Design the inner wall panel that goes round the fluid ports of a generator room. It covers 40 mm of mineral wool, must let sound through to it, and is touched by people passing.

The wall bay is 1,014 mm wide, with a panel on either side, and 2,597 mm high from the floor. Horizontal rails lie behind it at heights of 200, 1,385 and 2,570 mm, with pilot holes for 4.8 mm screws 400 mm either side of the bay's middle.

Four pipe connections come through at a height of 85 mm. From the bay's middle toward the alternator, hose unions with 36 mm hexagons stick out at 34 and 124 mm. At 214 and 304 mm, pipes of 33.7 mm turn down in front of the panel and are welded into the floor. All four are in place before the panel is fitted from the room. One per housing, 40 a year.

The panel has to be open to sound and has to pass over pipes that are already welded in. I cut it by laser from 0.8 mm perforated galvanised sheet with 3 mm holes at a pitch of 5 mm, 33% open. The zinc protects it without paint, which would narrow the holes.

At 1,010 × 2,595 mm it leaves 4 mm to the next panel and 2 mm at the top. Six 5.5 mm holes match the rails' pilot holes.

The hose unions point straight into the room, so round holes of 50 mm slip over them, 4 mm clear of the hexagons' corners. The other two pipes turn down to the floor, and a closed hole could never pass over them. Their 50 mm openings therefore run on as slots to the bottom edge, with 8 mm free on each side of the pipe.

Straight from the laser, the panel would cut the hands of people passing and of the fitter. The beam runs through the rows of 3 mm holes and leaves sharp points along the outer edges and round the four openings. So before the panel is fitted, I have the points filed off and all cut edges deburred on both faces, to a radius of about 0.2 mm. This bares a little more steel beside the cut, which the zinc next to it protects as it does the cut edge itself.

The model, in build123d:

```python
"""Port lining."""

from functools import cache
from build123d import *

HEIGHT = 3000
SIDES = (-1, 1)
CLEAR = {4: 4.5, 4.8: 5.5, 5: 5.5, 6: 6.6, 8: 9, 10: 11, 12: 13.5, 16: 17.5, 20: 22, 24: 26}
BEAM_H = 300
FLOOR = BEAM_H
PORT_X = 4390
PORT_Z = 385
PORT_PITCH = 90
PORTS_X = [PORT_X + (k - 1.5) * PORT_PITCH for k in range(4)]
SOCKET_D = 45
ROOF_T = 3
EAVE = HEIGHT - ROOF_T
RAIL = (100, 100, 5)
CEILING = EAVE - RAIL[1]
WALL_H = CEILING - FLOOR
RIB_PITCH = 169
RIBS = 6
SHEET = RIBS * RIB_PITCH
WALL_RUNS = ((160, 2), (2700, 4), (8310, 1), (9484, 2))  # start, sheets
SHEET_X = [start + (k + 0.5) * SHEET for start, count in WALL_RUNS for k in range(count)]
PORT_SHEET_X = SHEET_X[3]
GIRT_Z = (500, 1685, 2870)
LINING_T = 0.8
LINING_SCREWS = 800
Y = Vector(0, 1, 0)
Z = Vector(0, 0, 1)
UP = (Align.CENTER, Align.CENTER, Align.MIN)
CUT = Mode.SUBTRACT


def block(xs, ys, zs, mode=Mode.ADD):
    """A box between two bounds on each axis; one number is a size about zero."""
    spans = [s if isinstance(s, tuple) else (-s / 2, s / 2) for s in (xs, ys, zs)]
    with Locations(tuple(sum(s) / 2 for s in spans)):
        Box(*(abs(b - a) for a, b in spans), mode=mode)


def rods(points, way, d, length, mode=Mode.ADD):
    """A cylinder from each point along way."""
    with Locations(*(Plane(p, z_dir=way).location for p in points)):
        Cylinder(d / 2, length, align=UP, mode=mode)


def holes(points, way, d, depth):
    rods(points, way, d, depth, CUT)


def plate(xs, ys, zs, points=(), way=Z, d=0):
    """A flat piece, with holes of one size through it."""
    with BuildPart() as part:
        block(xs, ys, zs)
        if points:
            holes([Vector(p) - way * 100 for p in points], way, d, 200)
    return part.part


def lining_screws():
    return [(side * LINING_SCREWS / 2, LINING_T, z - FLOOR) for side in SIDES for z in GIRT_Z]


@cache
def make_wall_lining():
    return plate(SHEET - 4, (0, LINING_T), (0, WALL_H - 2), lining_screws(), Y, CLEAR[4.8])  # the stock's perforation is left out


@cache
def make_port_lining():
    """After cutting, its points are filed off and all cut edges rounded to 0.2 on both faces."""
    with BuildPart() as part:
        add(make_wall_lining())
        holes([(x - PORT_SHEET_X, 0, PORT_Z - FLOOR) for x in PORTS_X], Y, SOCKET_D + 5, LINING_T)
        with Locations(*((x - PORT_SHEET_X, LINING_T / 2, 0) for x in PORTS_X[2:])):
            Box(SOCKET_D + 5, LINING_T, PORT_Z - FLOOR, align=UP, mode=CUT)  # it goes over the welded bends
    return part.part


result = make_port_lining()
```
